- Moves the right corner of a silicone mouth outward and back for a smile, and forward to purse.
- Datum: its upright 2 mm pivot pin, in a carrier's fork with a 4.1 mm gap. Swing: about 15° each way.
- Skin: a firm silicone socket, 7 mm across, about 16 mm ahead and 4 mm outward. It takes a barbed stud of 2.4 mm neck and 3.6 mm barb, and lets go at about 15 N.
- First tendon: 0.6 mm strand with a 2.5 mm ferrule, 10 mm outward of the pin, pulling back.
- Second tendon: runs parallel, 4.6 mm higher. Its 1.6 mm liner must butt against this part from behind and push it forward, while the strand passes on to the carrier.
- Pull: 5 N in use, 20 N at stall.
- Needed: 60 a year.

Two opposed tendons on one small lever set the shape. It is a flat finger, 3.5 mm thick, which leaves 0.3 mm above and below in the fork. One arm reaches forward to the skin and a tail reaches 10 mm outward.

The tail ends in a round pad, 4.2 mm across, where the first tendon's ferrule sits in a shallow seat. On top stands a post for the second. A 1.7 mm socket, 2.3 mm deep, takes the liner, and a 1.0 mm hole lets only the strand through, so the liner pushes on a solid floor.

At stall the tail gives 20 × 10 = 200 N·mm, or about 11 N at the stud. That is under the 15 N at which the socket lets go. The arm sees roughly 19 MPa, which PA12 bears.

Sintering makes arm, post and barb in one piece. The pivot is then reamed to 2.04 mm and the liner's seat drilled.

The model, in CadQuery:

```python
"""Right corner finger, drawn in its place in the bust: x = 0 is the middle of the face, which looks toward -y, and z points up.

The pivot pin stands at x = -28.5, y = -67, and the flat finger's mid-height is z = 326.
"""

import cadquery as cq

PIN_FIT = 2.04
TENDON_HOLE = 1.2
TAIL_T = 4
LINER_SOCKET = 1.7
LINER_HOLE = 1
LINER_DEEP = 2.3
FERRULE, FERRULE_SEAT = (2.5, 3), (2.6, 1)  # across, and long or deep
RETURN_SPRING = (4.2, 0.4, 10)
DRAW_TAIL = 10
PURSE_RISE = 4.6
PAD_R = 2.1
CORNER_X = 28.5
FINGER_Y = -67
CORNER_STUD = (32.5, 326)
SEAT_Y = -82.5  # the face of the skin's socket for a lever's stud

SOCKET_D, STUD_D, BARB_D, STUD_L = 7, 2.4, 3.6, 2.8


def rod(d, x, z, y0, y1):
    """A round bar along y."""
    return cq.Workplane("ZX", origin=(x, y0, z)).circle(d / 2).extrude(y1 - y0)


def barb(x, z):
    """A lever's stud, pointing toward -y."""
    r, wide = STUD_D / 2, BARB_D / 2
    profile = [(0, 1), (r, 1), (r, -1.3), (wide, -1.6), (wide, -2.1), (1, -STUD_L), (0, -STUD_L)]
    return cq.Workplane("XY", origin=(x, SEAT_Y, z)).polyline(profile).close().revolve(360, (0, 0), (0, 1))


def reamed(d, x, y, z, length):
    """A pivot's bore, with a lead-in at each end."""
    r = d / 2
    profile = [(0, -1), (r + 0.3, -1), (r + 0.3, 0), (r, 0.3), (r, length - 0.3), (r + 0.3, length), (r + 0.3, length + 1), (0, length + 1)]
    return cq.Workplane("XZ", origin=(x, y, z)).polyline(profile).close().revolve(360, (0, 0), (0, 1))


def make_left_corner_finger():
    """One tendon draws the corner of the mouth out and back. The liner of the other butts in the post on its tail, and purses it."""
    x, z = CORNER_STUD
    tail_x, post_z = CORNER_X + DRAW_TAIL, z + PURSE_RISE

    finger = (
        cq.Workplane("XY", origin=(CORNER_X, FINGER_Y, z - 1.75))
        .circle(3.3)
        .extrude(3.5)
        .center(DRAW_TAIL / 2, 0)
        .slot2D(DRAW_TAIL + 3.6, 3.6)
        .extrude(3.5)
    )
    arm = (
        cq.Workplane("XY", origin=(0, 0, z - 1.75))
        .polyline([(CORNER_X + 2, FINGER_Y), (CORNER_X - 2, FINGER_Y), (x - 1.7, SEAT_Y + 2), (x + 1.7, SEAT_Y + 2)])
        .close()
        .extrude(3.5)
    )
    finger = finger.union(arm)

    # The pad that lies against a socket of the skin, and the stud that snaps into it.
    finger = finger.union(rod(SOCKET_D, x, z, SEAT_Y + 0.1, SEAT_Y + 3.1)).union(barb(x, z))

    post = cq.Workplane("XY", origin=(tail_x - 2, FINGER_Y - TAIL_T / 2, z)).box(3.8, TAIL_T, PURSE_RISE + PAD_R, centered=False)
    finger = finger.union(post)

    # The tendon's ferrule sits in one face of this pad.
    finger = (
        finger.union(rod(RETURN_SPRING[0], tail_x, z, FINGER_Y - TAIL_T / 2, FINGER_Y + TAIL_T / 2))
        .cut(rod(TENDON_HOLE, tail_x, z, FINGER_Y - TAIL_T, FINGER_Y + TAIL_T))
        .cut(rod(FERRULE_SEAT[0], tail_x, z, FINGER_Y - TAIL_T / 2 - FERRULE[1], FINGER_Y + FERRULE_SEAT[1] - TAIL_T / 2))
    )

    return (
        finger.cut(rod(LINER_HOLE, tail_x, post_z, FINGER_Y - TAIL_T, FINGER_Y + TAIL_T))
        .cut(rod(LINER_SOCKET, tail_x, post_z, FINGER_Y + TAIL_T / 2 - LINER_DEEP, FINGER_Y + TAIL_T))
        .cut(reamed(PIN_FIT, CORNER_X, FINGER_Y, z - 1.75, 3.5))
    )


result = make_left_corner_finger().mirror("YZ")
```
